A servo motor's rotor core is stacked from thin sheets, 90 mm long in all. This note is for the sheet.

It slides on a shaft seat of 28.05 mm. The shaft's key is 8 mm wide and its top stands 17 mm from the axis. The core carries 16 magnets in two rows of eight, each row 45 mm long. A magnet is 20.5 mm wide and flat underneath, 5 mm thick at its middle, and its curved top must lie on a radius of 33 mm. The second row must stand 7.5° round from the first, on the same straight key, to reduce cogging. The magnets are glued and bound with tape, but need locating while the glue sets.

Torque reaches 26 N m and speed 2,000 rpm. Yearly need: 540,000 sheets.

Two rows at different angles on one key could mean two sheets and two dies. I turn the eight magnet seats 3.75° off the keyway instead. Turned over, the same sheet puts them 3.75° off the other way, so 90 sheets each way give the 7.5° step from one progressive die.

The material is 0.5 mm M400-50A. Each seat is a flat 28 mm from the axis, which puts a 5 mm magnet's crown at 33. The seat is 20.7 mm wide, 0.2 more than the magnet. The disc's 62 mm outside leaves a step about 1.2 mm high on each side, which locates the magnet during gluing and stays well below its top.

The bore is 28.1 mm, so the sheets slide on with 0.05 mm of play. The keyway is 8.1 mm wide and reaches 17.3 mm from the axis, so the key bears on its sides and never on its top.

The model, in OpenSCAD:

```openscad
// Rotor lamination. The poles stand off the keyway by half the skew, so that the second row is the same piece turned over.

$fn = 360;

lamination_t = 0.5;
poles = 8;
row_skew = 7.5;
core_d = 62;
core_flat_r = 28;
core_bore = 28.1;
core_keyway = [8.1, 17.3];
magnet_w = 20.5;
magnet_play = 0.2;

module magnet_seats() {
    seat_w = magnet_w + magnet_play;
    for (i = [0 : poles - 1])
        rotate(row_skew / 2 + i * 360 / poles)
            translate([core_flat_r, -seat_w / 2])
                square([5, seat_w]);
}

module lamination() {
    linear_extrude(height = lamination_t)
        difference() {
            circle(d = core_d);
            magnet_seats();
            circle(d = core_bore);
            translate([-core_keyway[0] / 2, 0])
                square(core_keyway);
        }
}

lamination();
```
